This part carries the wire feeder, gas valve and torch-cable support on a welding robot's elbow. Datum in mm: x forward from the elbow axis, y from the forearm's centre plane, z from the insulating block below.

- Block: 169 × 124, from x 23; M5 threads at (46, ±50) and (160, −50). Its top has pockets Ø16, 10 deep, for the heads of the feeder's screws and the flanges of their sleeves, and recesses Ø8, 4 deep, under the cable support's screws.
- Feeder: live with welding voltage, while this part must stay dead. It stands on a 3 mm insulating sheet. Its four M5 screws come from below at x 93 and 177, y −14 and 16, in nylon sleeves Ø8.
- Cable support: a flat spring strip, 24 wide, along y 45, with M6 screws at x 70 and 170. The cable pulls it sideways with 300 N at x 570.
- Gas valve: M10 × 1 bulkhead thread pointing forward from the valve's shoulder at x 182, y −51, z 34.
- Spatter and dust. 400 a year.

The strip sets the thickness. 300 N at x 570 loads its front screw with 300 × 500 / 100 = 1,500 N and the rear one with 1,200 N. Friction should carry that, which takes about 10 kN of clamping at the front. A 6 mm steel plate gives an M6 thread enough depth, and the strip's seat stays free of paint, which would creep.

The plate is 152 × 120 mm, cut by laser. A tab at its front corner is bent up for the valve, so no separate bracket is needed. The tab is 30 mm wide at its foot and 18 mm round the Ø10.5 hole. A 6 mm slot beside the bend keeps it from tearing the plate.

The feeder's holes are Ø8.3, for the sleeves. The three screws into the block are countersunk, so their heads don't stand up near the live feeder.

The model, in OpenSCAD:

```openscad
// Feeder deck.

$fn = 96;
eps = 0.01;

CLEAR_M5 = 5.5;  // clearance hole

TRAY_PAD = [96, 146, 92, 171];  // x from, x to, width, top
TRAY = [23, 192, 124, 17];  // insulating block: x from, x to, width, thickness
DECK = [36, 188, 120, 6];  // steel plate on it
DECK_TOP = TRAY_PAD[3] + TRAY[3] + DECK[3];
DECK_SPOTS = [[46, -50], [46, 50], [160, -50]];
DECK_SINK = 11.2;  // diameter of the countersinks
FEEDER_X = 135;
WIRE_Y = 45;
FEEDER_SPOTS = [for (x = [FEEDER_X - 42, FEEDER_X + 42], y = [-14, 16]) [x, y]];
FEEDER_BUSH_D = 8;
BUSH_HOLE = FEEDER_BUSH_D + 0.3;
VALVE_Y = -51;
VALVE_Z = 222;
VALVE_D = 10.5;
TAB_Y = -30;
TAB_RELIEF = DECK[3];
TAB_STEP = [-42, 26, 4];  // above its wide foot the valve's tab narrows: edge, height and radius
TAB_TOP = 64;
BEND_R = DECK[3];  // inner radius
STRIP_SPOTS = [[70, WIRE_Y], [170, WIRE_Y]];
STRIP_D = 6;

x0 = DECK[0];
x1 = DECK[1];
width = DECK[2];
t = DECK[3];

function arc(x, y, r, from, to, n = 24) =
    [for (k = [0:n]) let (a = from + (to - from) * k / n) [x + r * cos(a), y + r * sin(a)]];

// The section of the bent sheet, seen from the side (x, z).
module band() {
    r = BEND_R + t;
    polygon(concat(
        [[x0, 0]],
        arc(x1 - r, r, r, -90, 0),
        [[x1, TAB_TOP], [x1 - t, TAB_TOP]],
        arc(x1 - r, r, BEND_R, 0, -90),
        [[x0, t]]
    ));
}

// Holes through the plate.
module punch(spots, d) {
    for (p = spots)
        translate([p[0], p[1], -eps])
            cylinder(d = d, h = t + 2 * eps);
}

// 90 degree countersinks in the top of the plate.
module countersink(spots, d, big) {
    depth = (big - d) / 2;
    for (p = spots)
        translate([p[0], p[1], t - depth])
            cylinder(r1 = d / 2, r2 = big / 2 + eps, h = depth + eps);
}

module blank() {
    difference() {
        translate([0, width / 2, 0])
            rotate([90, 0, 0])
                linear_extrude(width)
                    band();
        // only the valve's tab stands up
        translate([x1 - 2 * t, TAB_Y, -1])
            cube([2 * t + 1, width, 82]);
    }
    translate([x1 - 3 * t, TAB_Y + TAB_RELIEF, 0])
        cube([3 * t, width / 2 - TAB_Y - TAB_RELIEF, t]);
}

module tab_step() {
    r = TAB_STEP[2];
    translate([x1 - t - eps, 0, 0])
        rotate([90, 0, 90])
            linear_extrude(t + 2 * eps)
                offset(r = r) offset(delta = -r)
                    translate([TAB_STEP[0], TAB_STEP[1]])
                        square([-TAB_STEP[0], 80 - TAB_STEP[1]]);
}

module valve_hole() {
    translate([x1 - t - 1, VALVE_Y, VALVE_Z - DECK_TOP + t])
        rotate([90, 0, 90])
            cylinder(d = VALVE_D, h = t + 2);
}

difference() {
    blank();
    tab_step();
    punch(FEEDER_SPOTS, BUSH_HOLE);
    punch(DECK_SPOTS, CLEAR_M5);
    countersink(DECK_SPOTS, CLEAR_M5, DECK_SINK);
    punch(STRIP_SPOTS, STRIP_D);
    valve_hole();
}
```
